A sliding bolt holds a prosthetic leg's safety connector shut and must give way in a fall. It runs in a dry bush, 14 mm in bore and 15 mm long; measure from the bush's front mouth, along its axis. Springs push on the bolt's rear end, 20.3 mm behind the mouth, with 740 N. A roller of 6 mm diameter, on needle bearings, lies 7.7 mm ahead of the mouth and 5.8 mm below the axis. Pulled upward with about 1.2 kN, it must force the bolt back and escape; pushed down again from above, it must get past with about 220 N. A fixed 3 mm cross pin, 16.9 mm behind the mouth, has to stop the bolt after 0.15 mm outward and 2 mm inward, and keep it from turning. Sweat and rain reach it. 1,500 a year.

Two slopes on the nose do the work. The lower flank stands 38 degrees from the axis, so the roller needs 740 N / tan 38° = 947 N to start the bolt moving; spring compression and friction bring this to about 1.2 kN. The upper ramp leans only 12 degrees from upright: 740 N × tan 12° is 157 N. The springs reach about 960 N as the bolt gives way, which makes it 204 N; the bush's friction adds only a few newtons, and the roller turns on needles. The tip between them has a 1 mm radius, so that it doesn't chip.

The roller bears along a line, which would dent soft metal, so the bolt is stainless 420, hardened. It is turned, the nose and slot are milled, and the shank is ground to 13.97 mm, which leaves 0.03 mm in the bush.

A cross slot, 3.1 mm wide and 5.15 mm long, gives the pin its 2.15 mm of travel and keeps the flank facing down. The rear edge has a 0.3 mm chamfer.

The part in build123d (millimetres):

```python
"""The bolt, along z from its rear end, 20.3 mm behind the bush's mouth, with x downward. The flank holds the roller (STRIKER); the steep ramp lets the roller be pushed down past the nose again.
The constants' x and z are the connector's: there the mouth lies at x = 25.3 and the bolt's axis at z = 10. stock: what is left for grinding."""

import math
from build123d import *

PIN_EASE = 0.1
STRIKER = ((33, 4.2), 6, 45)
CATCH_D = 14
CATCH_PLAY = 0.03
CATCH_X = 5
CATCH_Z = 10
CATCH_NOSE_Z, CATCH_ANGLE, CATCH_RAMP, CATCH_TIP = 7.1, 38, 12, 1  # the holding flank from level, the closing ramp from upright
CATCH_PIN, CATCH_RANGE = (8.4, 3, 20), (-0.15, 2)  # x, diameter, length


def sin(degrees):
    return math.sin(math.radians(degrees))


def cos(degrees):
    return math.cos(math.radians(degrees))


def tan(degrees):
    return math.tan(math.radians(degrees))


def turned(*profile):
    """The solid of a profile of (radius, z) about Z."""
    with BuildPart() as part:
        with BuildSketch(Plane.XZ):
            Polygon(*profile, align=None)
        revolve(axis=Axis.Z)
    return part.part


CATCH_APEX = STRIKER[0][0] - (STRIKER[1] / 2 - (CATCH_NOSE_Z - STRIKER[0][1]) * cos(CATCH_ANGLE)) / sin(CATCH_ANGLE)
stock = 0

r, apex, nose = (CATCH_D - CATCH_PLAY) / 2 + stock, CATCH_APEX - CATCH_X, CATCH_Z - CATCH_NOSE_Z
with BuildPart() as part:
    with BuildSketch(Plane.XZ):
        Polygon((-CATCH_D, 0), (CATCH_D, 0), (CATCH_D, apex - (CATCH_D - nose) / tan(CATCH_ANGLE)), (nose, apex), (-CATCH_D, apex - (CATCH_D + nose) * tan(CATCH_RAMP)), align=None)
        fillet(vertices().sort_by(Axis.Y)[-1], CATCH_TIP)
        with Locations((0, CATCH_PIN[0] - CATCH_X + sum(CATCH_RANGE) / 2)):
            SlotOverall(CATCH_RANGE[1] - CATCH_RANGE[0] + CATCH_PIN[1], CATCH_PIN[1] + PIN_EASE, rotation=90, mode=Mode.SUBTRACT)
    extrude(amount=CATCH_D, both=True)
    add(turned((0, 0), (r - 0.3 - stock, 0), (r, 0.3 + stock), (r, apex), (0, apex)), mode=Mode.INTERSECT)

result = part.part
```
